A radiator of about 8 kg, filled, hangs under a drone's engine from four small tabs. Each is welded end-on to the upright outer face of an aluminium channel, level with the channel's lower edge, so that the radiator's 3 mm side flange lies flat against it from below. One M6 screw joins the two, with its centre 40 mm from the channel's face. The front and the rear pair of screws are 214 mm apart, and the radiator's middle lies 140 mm behind the front pair. Allow 3 g for a hard set-down. Hands reach past the tabs in service. Eight are needed a year.

Each tab is a short cantilever. The rear pair takes 140 / 214 of the weight, so at 3 g each rear tab carries 8 × 9.81 × 3 × 140 / 214 / 2 = 77 N at 40 mm, or 3.1 N m. A strip 28 mm wide and 4 mm thick has a section modulus of 75 mm³ and sees 41 MPa at the weld, about two fifths of what welded 6061-T6 stands.

The tab is 54 mm long, so 14 mm remains beyond the screw's centre, the same as to either side. The hole is 6.6 mm, and the outer corners are rounded to 12 mm because hands pass them. The inner end stays square for a weld along its full width.

It is a flat piece with no folds, so it is cut by laser, hole included, and tumbled to break the edges.

The model, in CadQuery:

```python
"""Radiator tab."""

import cadquery as cq

CLEAR = {3: 3.4, 4: 4.5, 6: 6.6, 8: 9, 10: 11, 12: 13.5, 16: 17.5}  # ISO 273 medium
TAB_SIZE = (54, 28)
TAB_T = 4
TAB_REACH = 40

result = (
    cq.Workplane("XY")
    .box(*TAB_SIZE, TAB_T, centered=(False, True, False))
    .edges("|Z and >X")
    .fillet(12)
    .cut(cq.Workplane("XY").center(TAB_REACH, 0).circle(CLEAR[6] / 2).extrude(TAB_T))
)
```
